Three spacers hang a live RF electrode of 1.3 kg under an earthed gas plate in a vacuum chamber.

1. The gap between electrode and plate is 15 mm.
2. The plate is 6 mm thick, with a 7.2 mm hole at each spacer.
3. An M4 screw comes up through electrode, spacer and plate. It is live and must not face the plate's metal anywhere.
4. Above the plate, its nut bears on an insulating cap with a recess 7.2 mm wide and 2.5 mm deep.
5. 600 W at 13.56 MHz, hot, in fluorine and oxygen plasma. Conducting film settles on every surface in view.
6. 36 are needed each year.

A plastic would be eaten by the plasma or creep under the screw, so the spacer is ceramic. I choose a machinable grade: at 36 a year it can be turned from rod to size, without moulds or firing.

The body is 10 mm across and 15 mm long, which sets the gap. A 7 mm spigot, 8 mm long, goes on through the plate and stands 2 mm out above it, into the cap's recess. So the live screw has ceramic round it from the electrode to the top of the cap, and no straight path to the plate there. Above the cap, its nut and its end, which stands 9 mm up, are bare and see the plate past the cap's rim: point 3 is missed. Before the electrode is powered, a loose ceramic thimble must stand on each cap and cover them, 12 mm across, with a blind bore 9 mm wide and 10 mm deep. The 4.5 mm bore leaves 1.25 mm of wall in the spigot. That is thin, but the clamping force passes through the cap, the plate and the wider body.

Two grooves, 1.5 mm wide and 1 mm deep, lengthen the film's way and slow its growth. They are wider than deep, so film still reaches their floors and sides, and can bridge the spacer in time. The spacers must be looked at whenever the chamber is cleaned, and cleaned or changed before the film closes in the grooves.

The part in CadQuery (millimetres):

```python
"""Electrode spacer."""

import cadquery as cq

CLEAR = {3: 3.4, 4: 4.5, 5: 5.5, 6: 6.6, 8: 9, 10: 11}
SPACER_D = 10
SPACER_H = 15
SPACER_SPIGOT = (7, 8)
SPACER_GROOVES = (8, 1.5, (4, 9.5))

(spigot, long), (root, wide, heights) = SPACER_SPIGOT, SPACER_GROOVES

spacer = (
    cq.Workplane("XY")
    .circle(SPACER_D / 2)
    .circle(CLEAR[4] / 2)
    .extrude(SPACER_H)
)
spacer = spacer.union(
    cq.Workplane("XY", origin=(0, 0, SPACER_H))
    .circle(spigot / 2)
    .circle(CLEAR[4] / 2)
    .extrude(long)
)
for z in heights:
    groove = (
        cq.Workplane("XY", origin=(0, 0, z))
        .circle(SPACER_D / 2 + 1)
        .circle(root / 2)
        .extrude(wide)
    )
    spacer = spacer.cut(groove)

result = spacer
```
